- The user's side of an instrument's keypad: shows the legends, passes the finger's push to the switches and keeps liquid out.
- It is bonded to a flat metal plate, 146 x 59 with 2 mm corners. Datum: centre of that plate's front; x right, y up.
- A display glass of 102 x 17, centred at (6.5, 15), lies flush with the plate; 100 x 15 of it must be seen.
- Switch stems of Ø3.5 stand 0.5 above the plate and travel 0.25. Upper row, y −3.5: pairs at x −55.5/−35.5, −8.5/11.5 and 31/51, each an up/down pair. Lower row, y −19: x −51, −27.5, −8, 11.5, 46.5.
- Pressed with 2 to 5 N, by gloved fingers, many times a day.
- Wiped with 70% ethanol and detergent.
- 2,000 a year are needed.

One unbroken skin over all the switches keeps liquid out. Polyester stands ethanol and repeated flexing. At 0.3 mm it still gives under a finger.

The keys are hot-embossed 0.8 high with 45° walls, so they can be felt through gloves and the film isn't drawn thin. Under each key lies 0.8 of room. The stem takes up 0.5, so the foil rests 0.3 clear of it and can't hold a switch down.

Keys are 12 high. Each up/down pair shares one 35 wide key; the single keys are 15 or 24 wide. The rows stand 3.5 apart, which leaves flat film to bond between them.

The display's window is cut out at 100 x 15. That covers the glass by 1 mm all round, where the foil is glued down as a seal. The outline matches the plate.

The model, in CadQuery:

```python
"""Keypad foil."""

import cadquery as cq

KEYPAD_SIZE = (146, 59)
FOIL = 0.3
EMBOSS = 0.8
DISPLAY = (6.5, 15)
DISPLAY_SIZE = (100, 15)
KEYS = {"temp": (-45.5, -3.5, 35), "speed": (1.5, -3.5, 35), "time": (41, -3.5, 35), "open": (-51, -19, 24),
        "cool": (-27.5, -19, 15), "short": (-8, -19, 15), "soft": (11.5, -19, 15), "start": (46.5, -19, 24)}  # x, y, width
KEY_H = 12


def embossed_keys(z):
    s = cq.Sketch()
    for x, y, w in KEYS.values():
        s = s.push([(x, y)]).rect(w, KEY_H).reset()
    s = s.vertices().fillet(2).reset()
    return cq.Workplane("XY", origin=(0, 0, z)).placeSketch(s).extrude(EMBOSS, taper=45)


display = (
    cq.Workplane("XY", origin=(*DISPLAY, 0))
    .box(*DISPLAY_SIZE, FOIL, centered=(True, True, False))
    .edges("|Z")
    .fillet(1)
)

result = (
    cq.Workplane("XY")
    .box(*KEYPAD_SIZE, FOIL, centered=(True, True, False))
    .edges("|Z")
    .fillet(2)
    .cut(display)
    .union(embossed_keys(FOIL))
    .cut(embossed_keys(0))
)
```
